Closes the wall end of a hollow bracket arm, outdoors. Datum: the edge of the arm's opening, its vertical centreline and its lowest point; "in" is away from the wall.
- Opening: 33.5 wide at 26 up, 38.6 high, with a crowned top; below 26 its sides lean in by 8 degrees to a flat foot with 3 mm corners. Its walls close by 3 degrees going in.
- Foam gasket on that edge: 3 wide, 1.5 thick, to be pressed to 1.
- Four bosses for ST2.2 x 6.5 screws at ±22.5, 7.5 and 27 up, standing 2 nearer the wall than the edge.
- Wall: 6.5 behind the edge. A 4 mm lead must be able to pass down between wall and cover.
- Lead: comes through in a grommet for a 6 mm hole in a 1.5 panel. A tie inside takes any pull.
- Circuit board: its end is 12 in, its top face 25 up, 1.6 thick, sockets below. It slides toward the wall unless this part holds it.
- 30,000 a year, -25 to 55 C.

The lead needs room behind the cover, so the part is a tub sunk into the opening, with a thin flange round it. The flange is 1.2 mm thick and ends 4.3 mm short of the wall, enough for the 4 mm lead.

The flange stands 1 mm from the opening's edge. The ears rest on the bosses, so the screws bottom there and the gasket is always pressed to 1 mm, however hard they are driven. The lower ears are level with the grommet's hole, in line with a pull on the lead.

ASA suits the outdoors. Walls are 1.5 mm, which is also the panel that the grommet wants, and the tub follows the opening's taper with 0.25 mm of play, so it finds its own place.

Two thin fingers reach in from the floor. They stand 0.3 mm behind the board's end, and a hook on each reaches over its edge, about 0.35 mm above it, so the board can move neither back nor up. No separate clip or screw is needed.

The part in CadQuery (millimetres):

```python
"""Cable cover. A flanged tub that shuts the arm on a gasket, holds the grommet and keeps the board home.

X points to the wall and Z up. The edge of the arm's opening is at x = 136, its centreline at y = 0 and its lowest point at z = 12.05.
"""

import math
import cadquery as cq

DRAFT = 1.5  # tops of the fingers, and the lean of the crown's sides
INNER_DRAFT = 0.6  # flanks of the fingers
RIB = 1.3
SMALL_CLEAR = 2.4
WIDEST_Z = 38  # the opening is widest at this level
ARM_CORNER = 3
COLLAR_LEAN = 8
SEAT_ROW = (131.2, 16.5, 12.3, 50.4, 0.65)
SEAT_DRAFT = 3
COVER_X, COVER_RIM_X, COVER_WALL, COVER_PLAY = 131.5, 137, 1.5, 0.25
COVER_RIM_T, COVER_EAR_X = 1.2, 138  # the lead passes between the flange and the wall; the ears stand behind the flange
GASKET_W = 3
LEAD_Z = 19.5  # the grommet's height
COVER_SCREW_Y, COVER_SCREW_ZS = 22.5, (LEAD_Z, 39)  # the lower pair in line with a pull on the lead
COVER_HOLES = [(side * COVER_SCREW_Y, z) for z in COVER_SCREW_ZS for side in (-1, 1)]
COVER_EAR = 8
FINGER_Y, FINGER_H, FINGER_HOOK = 6, 6, 2  # two fingers keep the board home and down
BOARD_L = 60
BOARD_T = 1.6
BOARD_X, BOARD_Z = 94, 37  # middle of its bare upper face
BOARD_PLAY = 0.15  # each side


def run(height, angle):
    """How far a face leans over a height."""
    return height * math.tan(math.radians(angle))


def arm_section(x, half, z0, z1, fullness, lean=DRAFT, corner=ARM_CORNER):
    """Across the arm: a crowned top, flat sides that lean in from the widest level, a flat underside."""
    foot, rise = half - run(WIDEST_Z - z0, lean), (z1 - WIDEST_Z) * fullness
    setback = run(corner, (90 - lean) / 2)  # from the sharp corner to the ends of its arc
    flat_y = foot - setback
    side_y = foot + setback * math.sin(math.radians(lean))
    side_z = z0 + setback * math.cos(math.radians(lean))
    shoulder_y, shoulder_z = half - run(rise, DRAFT), WIDEST_Z + rise
    return (
        cq.Workplane("YZ", origin=(x, 0, 0))
        .moveTo(-half, WIDEST_Z)
        .lineTo(-side_y, side_z)
        .tangentArcPoint((-flat_y, z0), relative=False)
        .lineTo(flat_y, z0)
        .tangentArcPoint((side_y, side_z), relative=False)
        .lineTo(half, WIDEST_Z)
        .bezier([(half, WIDEST_Z), (shoulder_y, shoulder_z), (half * fullness, z1), (0, z1)])
        .bezier([(0, z1), (-half * fullness, z1), (-shoulder_y, shoulder_z), (-half, WIDEST_Z)])
        .close()
    )


def inset(row, by, along=0):
    x, half, z0, z1, fullness = row
    return x + along, half - by, z0 + by, z1 - by, fullness


def seat_section(x, by=0):
    """The arm's opening at x, made smaller by a wall or a play, or larger where by is negative."""
    along = x - SEAT_ROW[0]
    return arm_section(*inset(SEAT_ROW, by - run(along, SEAT_DRAFT), along), COLLAR_LEAN, ARM_CORNER - by)


def seat_loft(x0, x1, by):
    """The arm's opening, filled from x0 to x1."""
    return cq.Workplane(obj=cq.Solid.makeLoft([seat_section(x, by).val() for x in (x0, x1)], True))


floor_x, tip_x = COVER_X + COVER_WALL, BOARD_X + BOARD_L / 2 + 2 * BOARD_PLAY
low, high, taper = BOARD_Z - BOARD_T, BOARD_Z - BOARD_T + FINGER_H, run(COVER_X - tip_x + FINGER_HOOK, DRAFT)

flange = seat_section(COVER_RIM_X, COVER_PLAY - GASKET_W).extrude(COVER_RIM_T)
ears = (
    cq.Workplane("YZ", origin=(COVER_EAR_X, 0, 0))
    .pushPoints([(0, z) for z in COVER_SCREW_ZS])
    .slot2D(2 * COVER_SCREW_Y + COVER_EAR, COVER_EAR)
    .pushPoints(COVER_HOLES)
    .circle(SMALL_CLEAR / 2)
    .extrude(COVER_WALL)
)
cover = (
    seat_loft(COVER_X, COVER_RIM_X, COVER_PLAY)
    .union(flange)
    .union(ears)
    .cut(seat_loft(floor_x, COVER_EAR_X + 2, COVER_PLAY + COVER_WALL))
)

finger = [(COVER_X, low - taper), (tip_x, low), (tip_x, BOARD_Z + BOARD_PLAY), (tip_x - FINGER_HOOK, BOARD_Z + 1.5),
          (tip_x - FINGER_HOOK, high), (COVER_X, high + taper)]
flanks = (
    cq.Workplane("ZY", origin=(COVER_X, 0, 0))
    .pushPoints([(BOARD_Z, -FINGER_Y), (BOARD_Z, FINGER_Y)])
    .rect(3 * FINGER_H, RIB + 0.1)
    .extrude(COVER_X - tip_x + FINGER_HOOK, taper=INNER_DRAFT)
)
fingers = (
    cq.Workplane("XZ")
    .polyline(finger)
    .close()
    .extrude(2 * FINGER_Y, both=True)
    .edges("|Y")
    .edges("<X")
    .edges(">Z")
    .fillet(1)
    .intersect(flanks)
)
lead_hole = cq.Workplane("YZ", origin=(COVER_X, 0, 0)).center(0, LEAD_Z).circle(3).extrude(COVER_WALL)

result = cover.union(fingers).cut(lead_hole)
```
